Stainless strip, 2 mm thick, is fed across a lifting plate in a stamping die. We need one guide a year for its right edge, on the stretch from 440 to 640 mm after the entry face. It must steer the edge and keep the strip from springing up.

Distances are from the strip's centre line, heights from the plate's top. The edge runs at 260 mm and needs 0.25 mm of play. Punches come down as far out as 244 mm.

Under the guide the plate has windows whose bevelled rims reach out to 286 mm. When the plate goes down, cutting steels rise in them until level with its top. They extend to 280 mm, and the guide must not touch them.

The strip on the plate weighs about 15 kg and moves 330 mm a stroke, up to 20 times a minute, with drawing oil. A new coil's end must find its way in. The guide is set to the strip at assembly, and must come off again for service.

The windows decide the guide's width. Solid plate begins only at 286 mm, almost 26 mm behind the guiding face at 260.25 mm. The body therefore runs back 52 mm, and its three M10 screws stand 35 mm behind the face, on solid metal. Over the cutting steels the underside is relieved by 0.6 mm, to 22 mm behind the face. That is 2 mm beyond the steels.

A lip reaches 7 mm over the strip and stays 9 mm away from the punches. The room under it is 4 mm high, twice the strip's thickness. Over the last 12 mm at each end it rises to 9 mm and the guiding face opens by 3 mm, so a new coil end slides in.

The strip's edge rubs at every feed, so the guide is milled from O1, hardened and ground. Two 10 mm dowels hold its setting. Screws in two jacking holes press on the plate and lift the guide off those dowels.

CAD program (OpenSCAD, mm):

```openscad
// Right trim guide.
// Its origin lies on the face that guides the strip's edge, 260.25 mm from the strip's centre line,
// at the middle of the guide's length and level with the plate's top.
// The lip reaches over the strip toward -x, and y runs along the feed.

$fn = 96;
eps = 0.01;

// M10 screws
SCREW_CLEAR = 11;
SCREW_BORE = 18;

CORNER_BEVEL = 3;
ROOT_R = 0.5;  // inside corners, since the guide is hardened
SIDES = [1, -1];

STRIP_GAP = 4;
WITNESS_W = 3;
WITNESS_DEPTH = 0.5;
SHORT_WITNESS = 6;  // the groove beside a screw ends this far beyond the counterbore
GUIDE_H = 20;
GUIDE_LEAD = [12, 5];
JACK_THREAD = 10;
GUIDE_WITNESS_TURN = 225;
// lead-in of a guiding face, and room over the trim steels
GUIDE_FLARE = 3;
GUIDE_RELIEF = 0.6;
GUIDE_POCKET_R = 4;

length = 190;
lip = 7;
back = 52;
seat = 9;
screws = [[35, -81], [35, 0], [35, 81]];
dowel = 10;
dowels = [[35, -58], [35, 58]];
jacks = [[35, -36], [35, 36]];
relief = 22;

end = length / 2;
inside = -lip - 2 * GUIDE_POCKET_R;

// A pocket of a convex shape, below z = 0, with a radius where floor and wall meet.
module sink(depth, root) {
    translate([0, 0, -depth])
        hull() {
            translate([0, 0, root])
                linear_extrude(depth - root + eps)
                    children();
            for (a = [7.5 : 7.5 : 90])
                translate([0, 0, root * (1 - sin(a))])
                    linear_extrude(eps)
                        offset(delta = -root * (1 - cos(a)))
                            children();
        }
}

module bores(points, d) {
    for (p = points)
        translate([p[0], p[1], -eps])
            cylinder(d = d, h = GUIDE_H + 2 * eps);
}

module outline(points, radius) {
    offset(r = radius)
        offset(delta = -radius)
            polygon(points);
}

// Counterbored screw holes and reamed dowel holes.
module screw_holes() {
    bores(screws, SCREW_CLEAR);
    for (p = screws)
        translate([p[0], p[1], GUIDE_H])
            sink(GUIDE_H - seat, ROOT_R)
                circle(d = SCREW_BORE);
    bores(dowels, dowel);
}

// A short groove from each screw, in the direction of the turn.
module short_witnesses() {
    reach = SCREW_BORE / 2 + SHORT_WITNESS - WITNESS_W / 2;
    for (p = screws)
        translate([p[0], p[1], GUIDE_H - WITNESS_DEPTH])
            rotate([0, 0, GUIDE_WITNESS_TURN])
                linear_extrude(WITNESS_DEPTH + eps)
                    hull() {
                        circle(d = WITNESS_W);
                        translate([reach, 0]) circle(d = WITNESS_W);
                    }
}

module guide_plan() {
    w = lip + back;
    translate([(back - lip) / 2, 0])
        hull() {
            square([w - 2 * CORNER_BEVEL, length], center = true);
            square([w, length - 2 * CORNER_BEVEL], center = true);
        }
}

// The room under the guide's lip, seen from the strip; it flares at both ends.
module strip_gap() {
    run = GUIDE_LEAD[0];
    rise = GUIDE_LEAD[1];
    translate([-lip, 0, 0])
        rotate([90, 0, -90]) {
            sink(lip, ROOT_R)
                translate([-end - run, -GUIDE_H])
                    square([length + 2 * run, GUIDE_H + STRIP_GAP]);
            // each flare's slope runs on down into the level gap
            for (way = SIDES)
                sink(lip, ROOT_R)
                    scale([way, 1])
                        polygon([
                            [end - 3 * run, STRIP_GAP - 2 * rise],
                            [end + run, -GUIDE_H],
                            [end + run, STRIP_GAP + 2 * rise]
                        ]);
        }
}

// Under the guide: the lead-in at each end of the guiding face, and the relief over the trim steels.
module guide_pockets() {
    run = GUIDE_LEAD[0];
    mirror([0, 0, 1]) {
        for (way = SIDES)
            sink(STRIP_GAP, ROOT_R)
                scale([1, way])
                    outline([
                        [-GUIDE_FLARE, end - 2 * run],
                        [2 * GUIDE_FLARE, end + run],
                        [inside, end + run],
                        [inside, end - 2 * run]
                    ], GUIDE_POCKET_R);
        sink(GUIDE_RELIEF, ROOT_R)
            outline([
                [inside, -end - run],
                [relief, -end - run],
                [relief, end + run],
                [inside, end + run]
            ], GUIDE_POCKET_R);
    }
}

difference() {
    linear_extrude(GUIDE_H) guide_plan();
    strip_gap();
    guide_pockets();
    screw_holes();
    short_witnesses();
    bores(jacks, JACK_THREAD);
}
```
